In the front of a MIG torch this piece passes current, wire and shielding gas from the conductor to the contact tip. Zero is the conductor's end face, forward positive.

The conductor is a copper tube, 10 × 6 mm, with 10 mm of M10×1 behind its face. A steel wire liner, 4 mm across, runs through everything to the back of the tip at 73 mm. The tip has an M6×1 thread from 73 to 79 mm and seats on a shoulder at 81 mm.

Up to 17 mm the piece lies inside an earthed-looking but dead steel tube of 20 mm bore, and at least 2 mm of air must remain. From 17 to 37 mm it carries a ceramic bush with a 13.2 mm bore, which needs a stop behind it. Round the bush, from 17 to 33 mm, the tube ends in an equally dead brass ring of 18.1 mm bore. Ahead of the bush the gas must come out evenly into the nozzle.

200 A at 60 % duty, hot, 300 a year. Tips are changed with two spanners.

Current needs metal, gas needs room and the liner needs guiding, all on one axis: a turned part. Brass C360 conducts well enough at these sections and takes clean threads.

The rear is 15 mm across, which leaves 2.5 mm of air to the steel tube. It screws onto the conductor until the tube's end face seats inside, so current also passes there. The step from 15 to 13 mm stops the ceramic bush. Its edge, though, lies only about 1.6 mm from a plain brass ring, not 2 mm, so the ring's designer is asked for a bevel on the ring's rear inner edge, 1 mm wide and 2 mm long. The way to the ring is then 1.15 mm along the back of the bush and 1.25 mm on to the bevel: 2.4 mm, or 2.2 mm with all the bush's play to one side, where a 1 mm bevel at 45° would leave just under 2 mm. The ring isn't part of this model, and without its bevel the 2 mm isn't kept.

The bore is 6.5 mm, leaving about 20 mm² round the liner for gas. It then closes to 4.2 mm, which guides the liner and turns the gas out through two cross holes of 2.5 mm. Their four mouths also make 20 mm² and lie just ahead of the bush. The holes stand at 90° to each other, so the gas comes out evenly on four sides; in one plane they would feed two sides only. A liner fed from behind lies up to 1.25 mm off the axis and would catch on a square step from 6.5 to 4.2 mm, so a 60° cone, 2 mm long, leads it in.

The slimmest section is the 10 mm front end over the M6 thread: 50 mm². At 155 A effective that is 3.1 A/mm². Two flats, 11 mm across, let a spanner hold the piece while the tip is turned.

The model, in CadQuery:

```python
"""Tip holder. Its axis is z, forward positive; z = 0 lies 17 mm ahead of the conductor's end face."""

import cadquery as cq

NECK_D = 10
JACKET_END = 42
NECK_END = 25
NECK_FACE = NECK_END - JACKET_END
REAR = NECK_FACE - 9
EDGE = 0.5  # chamfer

# (diameter, level) rising
outside = [
    (15 - 2 * EDGE, REAR), (15, REAR + EDGE), (15, 0),
    (13, 0), (13, 54),
    (10, 54), (10, 64 - EDGE), (10 - 2 * EDGE, 64),
]
inside = [
    (NECK_D + 2 * EDGE, REAR), (NECK_D, REAR + EDGE), (NECK_D, NECK_FACE),
    (6.5 + 2 * EDGE, NECK_FACE), (6.5, NECK_FACE + EDGE), (6.5, 34),
    (4.2, 36), (4.2, 51),  # a 60 degree cone leads the liner in
    (6, 51), (6, 64 - EDGE), (6 + 2 * EDGE, 64),
]

turned = (
    cq.Workplane("XZ")
    .polyline([(d / 2, z) for d, z in outside + inside[::-1]])
    .close()
    .revolve(360, (0, 0), (0, 1))
)

relief = cq.Workplane("XY", origin=(0, 0, NECK_FACE - 2)).circle((NECK_D + 0.3) / 2).extrude(2)

rear_gas_hole = cq.Workplane("YZ").center(0, 24).circle(2.5 / 2).extrude(6.5, both=True)
# across the rear one: gas on four sides
front_gas_hole = cq.Workplane("XZ").center(0, 30).circle(2.5 / 2).extrude(6.5, both=True)

# 11 across
flats = (
    cq.Workplane("XY", origin=(0, 0, 44))
    .pushPoints([(0, (5.5 + 13) / 2), (0, -(5.5 + 13) / 2)])
    .rect(18, 13 - 5.5)
    .extrude(10)
)

result = turned.cut(relief).cut(rear_gas_hole).cut(front_gas_hole).cut(flats)
```
